The neck of a robot has two upright aluminium channels, 430 mm tall, back and front of a mist pipe; their centroids are about 51 mm apart, and on their own they would bend one by one when something knocks the head. A part on each side, 400 a year in all, has to make them act as one box under 100 N at the head, fore and aft. The channels' side walls are flat and in line, and have M4 threads 14 mm to each side of the neck's centre line, 29, 149, 269 and 389 mm above the channels' lower ends. Outside them a round cover leaves 20 mm at the centre line.

The part only carries shear between two flat walls, so a flat plate is enough: laser-cut 5052-H32, 2 mm thick, with no bends.

Over the neck's 430 mm the load builds up 100 × 430/51 = 843 N of push in one channel and pull in the other. Each side passes on half of that. With four screws to each channel, one M4 carries about 105 N, which its clamping force holds by friction.

The eight holes are 4.5 mm, so the plate can be set before the screws are tightened. It is 50 mm wide, which leaves 11 mm from the screw lines to the edges, and 390 long, so it ties nearly the whole height. Plate and screw heads together stand out less than 5 mm and stay clear of the cover.

The model, in build123d:

```python
"""Neck tie. Two of these close the channels to a box, whose feet then take a knock on the head as push and pull.

x runs fore and aft from the neck's centre line, and y up from the plate's middle, 209 above the channels' lower ends; z = 0 lies against the channels.
"""

from build123d import *

ROUTER_R = 3  # radius of the plate's corners
CLEAR = {3: 3.4, 4: 4.5, 5: 5.5, 6: 6.6, 8: 9}
SHEET = 2
SIDES = (1, -1)  # the two ways from the neck's centre line, along x
TIE, TIE_SCREW_Y, TIE_SCREW_Z = (50, 390), 14, (60, 180)


def corners(x, y, centre=(0, 0)):
    return [(centre[0] + a * x, centre[1] + b * y) for b in (-1, 1) for a in SIDES]


def pierced(part_outline, holes):
    """An outline less its round holes: pairs of a diameter and its places."""
    with BuildSketch() as sketch:
        add(part_outline)
        for d, places in holes:
            with Locations(*places):
                Circle(d / 2, mode=Mode.SUBTRACT)
    return sketch.sketch


def window(width, height, radius=ROUTER_R):
    with BuildSketch() as sketch:
        RectangleRounded(width, height, radius)
    return sketch.sketch


TIE_SCREWS = [spot for z in TIE_SCREW_Z for spot in corners(TIE_SCREW_Y, z)]

with BuildPart() as part:
    extrude(pierced(window(*TIE), [(CLEAR[4], TIE_SCREWS)]), SHEET)

result = part.part
```
